- Supports the free end of a pivot boss on which a mower's deck-lift crank turns.
- Datum: the pivot's axis, at the inner face of the frame wall.
- The boss is 25 mm in diameter, welded to the 5 mm wall, and stands 35 mm inward; the crank begins where it ends.
- Above it a flat rail is welded to the wall. Its underside is 32 mm over the axis and it reaches 32 mm inward.
- The crank loads the pivot 50 mm from the wall: at worst 2,200 N fore or aft with 920 N up or down, when the lift jams.
- The boss is reamed after welding.
- Four per machine, 1,600 a year; outdoor use.

Left alone, the boss would pry at a 5 mm wall with 2,200 N on a 52 mm lever. A plate between the boss and the rail's inner edge turns that into a push in its own plane.

Set about 26 mm from the wall, it takes 2,200 × 52.5 / 28.5 = 4,050 N. Over the 32 mm up to the rail this makes 130 N m. The plate is 55 mm wide at that weld and 6 mm thick: 43 MPa. The 920 N up or down grows by the same levers to 1,700 N and adds 5 MPa. The sum, 48 MPa, suits S235.

Its outline follows the moment, from a 20 mm radius round the boss to full width at the rail. The hole is 25.4 mm, so the ear slides over the boss, and 7.3 mm of metal is left round it. The top edge is cut straight to butt against the rail. Laser cutting gives all of this in one flat piece.

The model, in FreeCAD:

```python
"""Pivot ear. Hangs a pivot boss from the rail. The origin is on the pivot's axis at the ear's mid-thickness, 26 mm inward from the wall's inner face; z is up"""

import math
import FreeCAD as App
import Part
from FreeCAD import Vector

WALL = 5
THICK = 6


def polar(centre, radius, angle):
    return centre[0] + radius * math.cos(math.radians(angle)), centre[1] + radius * math.sin(math.radians(angle))


RAIL_Z = 372
CROSS_TOP = RAIL_Z - WALL
FRONT_PIVOT = (-296, 335)
TUBE_PLAY = 0.4
PIVOT_BOSS_D = 25
EAR_R = 20
EAR_W = 56


def belt_runs(circles):
    """Straight runs round circles ((u, v), r) listed anticlockwise: start, end and the angle of the outward normal."""
    runs = []
    for (a, ra), (b, rb) in zip(circles, circles[1:] + circles[:1]):
        normal = math.degrees(math.atan2(b[1] - a[1], b[0] - a[0]) - math.acos((ra - rb) / math.dist(a, b)))
        runs.append((polar(a, ra, normal), polar(b, rb, normal), normal))
    return runs


def band_face(*circles):
    """The face that a taut band round circles, listed anticlockwise, encloses."""
    runs, edges = belt_runs(circles), []
    for (centre, r), before, run in zip(circles, runs[-1:] + runs, runs):
        middle = polar(centre, r, before[2] + (run[2] - before[2]) % 360 / 2)
        arc_start, arc_middle, start, end = [Vector(0, u, v) for u, v in (before[1], middle, run[0], run[1])]
        edges += [Part.Arc(arc_start, arc_middle, start).toShape(), Part.LineSegment(start, end).toShape()]
    return Part.Face(Part.Wire(edges))


top = CROSS_TOP - FRONT_PIVOT[1]
profile = band_face(((0, 0), EAR_R), ((0, top + 5), EAR_W / 2))
ear = profile.translated(Vector(-THICK / 2, 0, 0)).extrude(Vector(THICK, 0, 0))
ear = ear.cut(Part.makeBox(THICK, 2 * EAR_W, EAR_W, Vector(-THICK / 2, -EAR_W, top)))
ear = ear.cut(Part.makeCylinder((PIVOT_BOSS_D + TUBE_PLAY) / 2, THICK, Vector(-THICK / 2, 0, 0), Vector(1, 0, 0)))

result = ear
Part.show(result)
```
